Behind a dark window in a mower's nose sits a small circuit board with a distance sensor. Design the piece that shuts the housing from behind and holds the board. z = 0 is the housing's back face, z points forward, x lies along the slot, mm.

- Housing: back face about 158.8 × 18.8 with round ends, a rim 1.9 wide round a hollow; holes for 2.9 mm screws at x ±66, in Ø6.2 bosses that end level with the rim. The board sits in a well 46 × 12.
- Board: 44 × 11 × 1.6, back face at z 19.1, holes Ø2.2 at x ±18. A soft mat in front of it has to be squeezed by 0.2, and has Ø2 holes in line.
- Lead: Ø4.8, leaves the board backward at x 10.
- The sensor must keep its distance from the window through knocks. No water may enter.
- 20,000 a year.

The sensor's distance depends on one height, so posts and closing plate are a single moulding. PC holds its size well and bonds to the housing.

The plate is 158.6 × 18.6 × 2 mm, just inside the housing's outline. Two posts, 9 × 2.5 mm in section, reach forward to z 19.1 and press the board against the soft mat, which takes up small errors. They stand near the board's ends and leave the space between them free for components.

A Ø2 pin on each post passes through the board and 0.8 mm into the mat, so board and mat line up before the cover goes in.

The lead leaves through a collar, 11 mm outside, that reaches back to z −10. Its bore is 7 mm wide from there to z −2, which leaves 1.1 mm round the lead at the mouth and 1.0 mm at the plate for potting compound. A 5.2 mm bore all the way would leave 0.2 mm at the mouth and 0.1 mm at the plate, which compound can't be trusted to fill all round. Only the last 2 mm of the bore are so narrow, with a gap of 0.1 mm, and keep the compound in.

Two screws place the cover, but can't hold it down while the adhesive sets. The squeezed mat pushes back with some 40 N (430 mm², about 2 mm thick, at 1 MPa), and between screws 132 mm apart less than 1 N at each post bows the plate by 0.2 mm. So a jig presses the plate onto the housing behind both posts until the adhesive has set. The adhesive runs round the edge and also round both screw holes, on the ends of their bosses, or water would enter past the screws.

CAD program (FreeCAD, mm):

```python
"""Ranging cover. Shuts the back of the sensor's housing, and holds the board against the soft mat. z = 0 is its bonded face."""

import math

import FreeCAD as App
import Part
from FreeCAD import Vector

THIN = 2.5
DRAFT = 1
CLEAR_3 = 3.4
BOARD = 1.6
SLOT_W = 164
SLOT_H = 24
SLOT_BACK = -183
WINDOW_Y = -208
RANGING_SCREWS = [(-66, 0), (66, 0)]
RANGING_Y, RANGING_PINS, RANGING_PIN, COVER_T = WINDOW_Y + 4.3, [(-18, 0), (18, 0)], 2, 2  # the board's face, 0.7 from sensor to window
RIM_LAP = 2
RANGING_SOCKET = (10, 0)


def rounded(w, l, r, z):
    """A wire around the origin at height z."""
    x, y = w / 2, l / 2
    up = Vector(0, 0, 1)
    return Part.Wire([
        Part.makeLine(Vector(-x + r, -y, z), Vector(x - r, -y, z)),
        Part.makeCircle(r, Vector(x - r, -y + r, z), up, 270, 360),
        Part.makeLine(Vector(x, -y + r, z), Vector(x, y - r, z)),
        Part.makeCircle(r, Vector(x - r, y - r, z), up, 0, 90),
        Part.makeLine(Vector(x - r, y, z), Vector(-x + r, y, z)),
        Part.makeCircle(r, Vector(-x + r, y - r, z), up, 90, 180),
        Part.makeLine(Vector(-x, y - r, z), Vector(-x, -y + r, z)),
        Part.makeCircle(r, Vector(-x + r, -y + r, z), up, 180, 270),
    ])


def rectangle(x, y, w, l, z):
    """A wire centred on x, y at height z."""
    corners = [(-1, -1), (1, -1), (1, 1), (-1, 1), (-1, -1)]
    return Part.makePolygon([Vector(x + i * w / 2, y + j * l / 2, z) for i, j in corners])


def cylinder(spot, d, z0, z1):
    return Part.makeCylinder(d / 2, abs(z1 - z0), Vector(*spot, min(z0, z1)))


def cone(spot, d, z0, z1, draft):
    """The diameter holds at z0, and narrows by the draft towards z1."""
    h = abs(z1 - z0)
    return Part.makeCone(d / 2, d / 2 - h * math.tan(math.radians(draft)), h, Vector(*spot, z0), Vector(0, 0, z1 - z0))


def rib(x, y, length, z0, z1, t):
    """A drafted rib along y, rooted at z0."""
    inset = (z1 - z0) * math.tan(math.radians(0.5))
    return Part.makeLoft([rectangle(x, y, t, length, z0), rectangle(x, y, t - 2 * inset, length - 2 * inset, z1)], True, True)


less, board = RIM_LAP + 0.7, SLOT_BACK - RANGING_Y - BOARD
w, l, r = SLOT_W - 2 * less, SLOT_H - 2 * less, SLOT_H / 2 - 1 - less
inset = COVER_T * math.tan(math.radians(DRAFT))
cover = Part.makeLoft([rounded(w - 2 * inset, l - 2 * inset, r - inset, -COVER_T), rounded(w, l, r, 0)], True, True)

pads = [rib(x, y, 9, -1, board, THIN) for x, y in RANGING_PINS]
pads += [cylinder(spot, RANGING_PIN, board, board + BOARD + 0.8) for spot in RANGING_PINS]
pads.append(cone(RANGING_SOCKET, 11, -1, -10, DRAFT))  # the lead is potted in this collar
cover = cover.multiFuse(pads).removeSplitter()

cover = cover.cut(cone(RANGING_SOCKET, 7, -10, -COVER_T, 0.5))  # room for the compound, which the narrow bore through the plate keeps in
cover = cover.cut(cone(RANGING_SOCKET, 5.2, -10, 0, 0.5))
for spot in RANGING_SCREWS:
    cover = cover.cut(cylinder(spot, CLEAR_3, 0, -COVER_T))

result = cover.removeSplitter()
Part.show(result)
```
